- Carries nine signal contacts through the plastic rear cover of a servo motor. All positions are from the centre of its flat seat, in mm.
- Cover: 9.2 mm hole in the middle, opened to 11.4 for the first 2 mm to hold an O-ring 9 x 1.5. M2 inserts at (9.8, -7.5) and (-8.5, 8.6) take countersunk M2 x 6 screws.
- Contacts: pins 0.8 across and 8.5 long in a 3 x 3 grid at 2 mm pitch, pressed in, their tails 1.5 below the seat. Wires leave downwards.
- Plug: fits a socket 17 x 14 outside and 4.6 high, keyed. Its two screws need M2 inserts, 3 across and 3 long, at (9.8, 7.5) and (-8.5, -8.6).
- Room: 26 x 23 on the cover.
- 5 V signals, water jets, 30,000 a year.

Two jobs meet here: gripping nine fine pins and sealing a hole. One PBT-GF30 moulding does both.

The plate is 25 x 23 and 3 mm thick, just what the plug's inserts need. Their holes are 2.7 mm, so the knurls, 3 mm across, bite 0.15 mm into the plastic all round as the inserts are set hot. In 3 mm holes they would have nothing to bite on, and the plug's screws would pull them out. If the inserts' maker gives another hole size, the mould is cut to that. The pin holes are 0.72, so the pins sit 0.08 tight with 1.28 mm of plastic between them. A hollow stem, 9 across and 3 long, reaches into the cover and carries the O-ring. The ring has 1.2 mm of room for its 1.5 mm cord, a squeeze of a fifth. Inside the stem the wires have 7 mm.

Its own screws take one diagonal and the plug's inserts the other. The socket's corners are rounded to 2.6 mm; that leaves the 4.5 mm countersinks about 0.1 mm beside its wall.

The mould parts at the seat and is gated at the plate's edge, away from the sealing stem. A rib inside the socket keys the plug.

The part in build123d (millimetres):

```python
"""Encoder receptacle."""

from functools import cache
from build123d import *

DRAFT = 0.5
M2_CLEAR = 2.2
M2_SINK = 4.5
INSERT_D = 3
INSERT_GRIP = 0.3  # the holes are so much smaller than the inserts, for the knurls to bite
ENCODER_PLATE = (25, 23, 3)
ENCODER_SOCKET = (17, 14, 4.6)
ENCODER_SCREWS, ENCODER_INSERTS = [(9.8, -7.5), (-8.5, 8.6)], [(9.8, 7.5), (-8.5, -8.6)]  # its own screws on one diagonal, the plug's on the other
ENCODER_PINS, ENCODER_STEM_D, ENCODER_STEM_L = [(x, y) for y in (2, 0, -2) for x in (-2, 0, 2)], 9, 3
SOCKET_WALL = 1
PORT_GLAND_L = 2
SIGNAL_PIN_D = 0.8
PIN_GRIP = 0.08


def level(z, down=False):
    """A sketch plane square to the axis."""
    return Plane(origin=(0, 0, z), x_dir=(1, 0, 0), z_dir=(0, 0, -1 if down else 1))


def half_section(points):
    """Radius and height of each corner of a round shape."""
    with BuildSketch(Plane.XZ) as section:
        Polygon(*points, align=None)
    return section.sketch


def socket_outline(z, socket, inset=0.0):
    with BuildSketch(level(z)) as outline:
        RectangleRounded(socket[0] - 2 * inset, socket[1] - 2 * inset, min(socket[:2]) / 7 + 0.6 - inset)
    return outline.sketch


def socket_wall(z, socket):
    """The wall round the contacts, with a rib that keys the plug."""
    with BuildPart() as wall:
        loft([socket_outline(z, socket), socket_outline(z + socket[2], socket, 0.06)], ruled=True)
        loft([socket_outline(z, socket, SOCKET_WALL + 0.06), socket_outline(z + socket[2], socket, SOCKET_WALL)], ruled=True, mode=Mode.SUBTRACT)
        with BuildSketch(level(z)):
            with Locations((socket[0] / 6, socket[1] / 2 - SOCKET_WALL)):
                Rectangle(1, 1.2)
        extrude(amount=socket[2] - 1, taper=DRAFT)
    return wall.part


def stem(d, length):
    """The tube that reaches into the window and carries the O-ring."""
    return half_section([(d / 2 - SOCKET_WALL, 0), (d / 2, 0), (d / 2, -PORT_GLAND_L), (d / 2 - 0.12, -length), (d / 2 - SOCKET_WALL + 0.05, -length)])


@cache
def make_encoder_receptacle():
    width, depth, thick = ENCODER_PLATE
    with BuildPart() as receptacle:
        with BuildSketch():
            RectangleRounded(width, depth, 3)
        extrude(amount=thick, taper=1)
        fillet(receptacle.edges().group_by(Axis.Z)[-1], 0.3)
        add(socket_wall(thick, ENCODER_SOCKET))
        revolve(stem(ENCODER_STEM_D, ENCODER_STEM_L), Axis.Z)
        with Locations(level(thick)):
            with Locations(*ENCODER_SCREWS):
                CounterSinkHole(M2_CLEAR / 2, M2_SINK / 2, counter_sink_angle=90)
            with Locations(*ENCODER_INSERTS):
                Hole((INSERT_D - INSERT_GRIP) / 2)
            with Locations(*ENCODER_PINS):
                Hole((SIGNAL_PIN_D - PIN_GRIP) / 2)
    return receptacle.part


result = make_encoder_receptacle()
```
